On a toy car, a driven wheel must come off its steel shaft again and again without wearing the shaft's fit. This adapter stays on the shaft and carries the wheel. Positions are from the car's centre plane, in mm.

- Shaft: 1.2 across up to 19.6, then a cone to a knurled tip, 1.0 across, from 19.8 to the end at 22.0.
- Gearbox housing: ends at 16 and must not be touched.
- Wheel: hub face at 19.2, a ring from 3.6 to 5 across. Its hole is 3.1 across and 5.7 deep, with three ribs that reach in to 2.9.
- The wheel pulls off with about 15 N; the adapter must stay. A child fits it by hand, with 45 N at most.
- Wheel load 3.85 N at 22.8; torque 0.19 mN m.
- 300,000 a year.

The adapter has to grip steel harder than the wheel grips it. Its bore is 1.24 mm where it slides over the wire and 0.985 mm over the last 1.6 mm, so only the knurled tip is gripped, 0.015 mm tight. I estimate 30 N, twice the wheel's pull, still to be tested. The bore's floor stops on the shaft's end at 22.0.

The peg is 3 mm across, 0.1 tight on the wheel's ribs, and 4.8 long, which leaves 0.9 mm free at the bottom of the hole. Its wall round the tip is 1.0 mm, enough to fill in moulding. Even without the steel inside, the wheel's load bends it to only 3.85 N x 3.6 mm / 2.57 mm³ = 5.4 MPa.

A flange 4.2 across and 1.2 thick stops the wheel at 19.2 and stays 2 mm off the housing.

It is moulded in ABS, standing on the flange, with a core pin for the bore. The peg's end is rounded to lead the wheel on.

The model, in FreeCAD:

```python
"""Tail adapter. z = 0 is the wheel's hub face, 19.2 from the car's centre plane, and z points outward along the shaft."""

import math

import FreeCAD as App
import Part
from FreeCAD import Vector

ROD = 1.2  # the shaft's wire
TIP_D = 1
GRIP, GRIP_L, PILOT_PLAY = 0.015, 1.6, 0.04  # interference on steel, the length that grips, and clearance on the wire
REAR_Y = 19.2
DRIVE_SHAFT_L = 44
PEG_D, PEG_L = 3, 4.8  # the peg, thick enough to fill round the shaft's bore


def outline(*corners):
    """A polygon on the XZ plane; a corner with a third number is rounded to that radius."""
    points = [Vector(c[0], 0, c[1]) for c in corners]
    bends = []
    for i, corner in enumerate(corners):
        p = points[i]
        if len(corner) == 3:
            radius = corner[2]
            u = (points[i - 1] - p).normalize()
            v = (points[(i + 1) % len(points)] - p).normalize()
            half = u.getAngle(v) / 2
            reach = radius / math.tan(half)
            middle = p + (u + v).normalize() * (radius / math.sin(half) - radius)
            bends.append((p + u * reach, middle, p + v * reach))
        else:
            bends.append((p, None, p))
    edges = []
    for (start, middle, end), following in zip(bends, bends[1:] + bends[:1]):
        if middle is not None:
            edges.append(Part.Arc(start, middle, end).toShape())
        edges.append(Part.LineSegment(end, following[0]).toShape())
    return Part.Face(Part.Wire(edges))


def axle_bore(mouth, floor):
    """A hub's bore as points (r, z) from its mouth to the floor that the axle stops on: lead-in, pilot and grip."""
    pilot, bore = (ROD + PILOT_PLAY) / 2, (TIP_D - GRIP) / 2
    return [(pilot + 0.3, mouth), (pilot, mouth + 0.3), (pilot, floor - GRIP_L - 0.3), (bore, floor - GRIP_L), (bore, floor), (0, floor)]


def adapter(*steps):
    """A peg for the wheel on z = 0, on flanges (radius, depth below z = 0) that are bored for the shaft."""
    peg, floor, back = PEG_D / 2, DRIVE_SHAFT_L / 2 - REAR_Y, -steps[-1][1]
    stairs = [p for (r, depth), (_, before) in zip(steps, ((0, 0), *steps)) for p in ((r, -before, 0.25), (r, -depth))]
    profile = outline((0, PEG_L), (peg, PEG_L, 0.7), (peg, 0), *stairs, *axle_bore(back, floor))
    return profile.revolve(Vector(0, 0, 0), Vector(0, 0, 1), 360)


result = adapter((2.1, 1.2))
Part.show(result)
```
